At the outer front corner of an oven's control housing an upright is needed that joins roof to floor and holds the front edge of a removable side cover. Heights are from the bench: the side flanges of floor and roof end at 32 and 394 mm, but over the housing's front 20 mm they are cut back to 24.6 and 401.4 mm, and the cover's three ST4.2 tapping screws sit at 53, 213 and 373 mm, 10.5 mm behind the housing's front, each driven with a push of about 50 N. The housing's front face is a separate sheet whose back lies 1.2 mm behind the front and which reaches 15 mm inward from the cover's plane; a recess wall stands 13.8 mm inward, and the cover's air slots begin 51 mm behind the front. The housing is used indoors, and 600 are built a year.

Three screws must find a firm edge between roof and floor, 376.8 mm apart. The post is an angle of 1.2 mm DC01, laser cut, with a single bend, and powder coated with the welded housing.

The bend is what makes it work. A 50 N push at mid-height gives 50 x 376.8/4 = 4,710 N mm. A flat strip 20 mm wide has a section modulus of 20 x 1.2²/6 = 4.8 mm³ and would see 980 MPa, so it would fold. The angle has about 51 mm³ and sees 92 MPa.

One leg lies under the cover and reaches 20 mm behind the housing's front, which puts the screws near its middle. They cut their own thread in 3.2 mm holes, so no nuts are needed. The other leg is 12.6 mm wide and laps flat behind the front sheet, where it can be spot welded, and it stays 1.2 mm clear of the recess wall. Both ends meet the flanges of roof and floor edge to edge for welding.

CAD program (OpenSCAD, mm):

```openscad
// Housing post. An angle that laps behind the housing's front sheet and takes the cover's front screws.
// z = 0 is the bench; the housing's front is x = 349, and the cover's plane is y = -141, with inward toward +y.

$fn = 96;
eps = 0.01;

SHEET = 1.2;
BEND = 2 * SHEET;  // outside radius
PILOT = 3.2;  // for ST4.2 tapping screws
FOOT_H = 12;
HEIGHT = 402;
TOP = FOOT_H + HEIGHT;
MID_Z = FOOT_H + HEIGHT / 2;
SCREW_EDGE = 10.5;
HOUSING_D = 349;
HOUSING_W = 141;
FRAME = 15;
HOUSING_FLANGE = 20;
POST_ENDS = [FOOT_H + FRAME - BEND, TOP - FRAME + BEND];
COVER_SCREW_UP = 160;
COVER_POINTS = [for (b = [-1, 0, 1]) [HOUSING_D - SCREW_EDGE, -HOUSING_W, MID_Z + b * COVER_SCREW_UP]];

front = HOUSING_D - SHEET;

function arc(centre, r, from, to, steps = $fn / 4) =
    [for (i = [0 : steps]) let (a = from + (to - from) * i / steps) centre + r * [cos(a), sin(a)]];

module angle_profile() {
    back = HOUSING_D - HOUSING_FLANGE;
    leg_end = FRAME - BEND - HOUSING_W;
    centre = [front - BEND, BEND - HOUSING_W];
    polygon(concat(
        [[back, SHEET - HOUSING_W], [back, -HOUSING_W]],
        arc(centre, BEND, 270, 360),
        [[front, leg_end], [front - SHEET, leg_end]],
        arc(centre, BEND - SHEET, 360, 270)
    ));
}

module holes(points, d) {
    for (p = points)
        translate(p - [0, eps, 0])
            rotate([-90, 0, 0])
                cylinder(d = d, h = SHEET + 2 * eps);
}

module post() {
    difference() {
        translate([0, 0, POST_ENDS[0]])
            linear_extrude(height = POST_ENDS[1] - POST_ENDS[0])
                angle_profile();
        holes(COVER_POINTS, PILOT);
    }
}

post();
```
